Two of these plates, 58 mm apart inside, make one trailing arm; a crawler has four arms, so 480 plates are needed a year. With the pivot hub's centre as datum and the x axis toward the wheel, a 28 mm hub is welded in at (0, 0) and a 30 mm axle boss at (166, 0), and an M8 bolt holds a damper at (153, 43) on the middle arms and at (120, 26) on the rear ones. Between the plates a 6 mm web, 84 mm long and centred on (83, -13), is welded in along the arm, so that the two bend sideways as one. At full travel the rear wheel pushes up with 3.4 kN against 4.4 kN from the damper, and a turn on the spot adds 800 N sideways at the axle; frame plates stand 2 mm outside the arm, and the belt's lugs pass 43 mm below the axle.

The two arms differ only in where the damper sits, so I put both bolt holes in one plate. It also works left and right, and a single laser program covers all 480.

The outline is a band round three circles: 21 mm radius at hub and axle, 12 mm at the farther damper hole. At the axle it stays 22 mm clear of the lugs.

In its own plane the plate is lightly loaded. The wheel bends a rear arm at the damper with about 150 N m, and half of that on a section 69 mm high and 6 mm thick gives 16 MPa. The side push is harder on it: 800 N × 166 mm over plates 64 mm apart is 2.1 kN along each. Beside the hub hole 82 mm² remain, and see 25 MPa.

S355 at 6 mm carries this with margin for knocks. The weld holes are 0.3 mm over size.

The model, in build123d:

```python
"""Arm cheek."""

import math
from build123d import *

BOSS_D = 30
PLATE_T = 6
WELD_PLAY = 0.3
LOBE_R = 21
ARM_L = 166
ARM_EYES = [(153, 43), (120, 26)]  # damper holes of the middle and of the rear arm
TUBE_D = 28


def polar(centre, r, degrees):
    return centre[0] + r * math.cos(math.radians(degrees)), centre[1] + r * math.sin(math.radians(degrees))


def normals(circles):
    """Outward direction, in degrees, of the tangent from each circle to the next."""
    return [
        math.degrees(math.atan2(b[1] - a[1], b[0] - a[0]) - math.acos((a[2] - b[2]) / math.dist(a[:2], b[:2])))
        for a, b in zip(circles, circles[1:] + circles[:1])
    ]


def wrap(circles):
    """The face inside a band laid anticlockwise round circles (x, y, r); a negative r is an inside corner."""
    out = normals(circles)
    with BuildSketch() as face:
        with BuildLine():
            for k, (x, y, r) in enumerate(circles):
                sweep = (out[k] - out[k - 1]) % 360 - 360 * (r < 0)
                ThreePointArc(*[polar((x, y), r, out[k - 1] + f * sweep) for f in (0, 0.5, 1)])
                after = circles[(k + 1) % len(circles)]
                Line(polar((x, y), r, out[k]), polar(after, after[2], out[k]))
        make_face()
    return face.sketch


with BuildPart() as cheek:
    with BuildSketch():
        add(wrap([(0, 0, LOBE_R), (ARM_L, 0, LOBE_R), (*ARM_EYES[0], 12)]))
        for d, places in ((TUBE_D + WELD_PLAY, [(0, 0)]), (BOSS_D + WELD_PLAY, [(ARM_L, 0)]), (8.4, ARM_EYES)):
            with Locations(*places):
                Circle(d / 2, mode=Mode.SUBTRACT)
    extrude(amount=PLATE_T / 2, both=True)

result = cheek.part
```
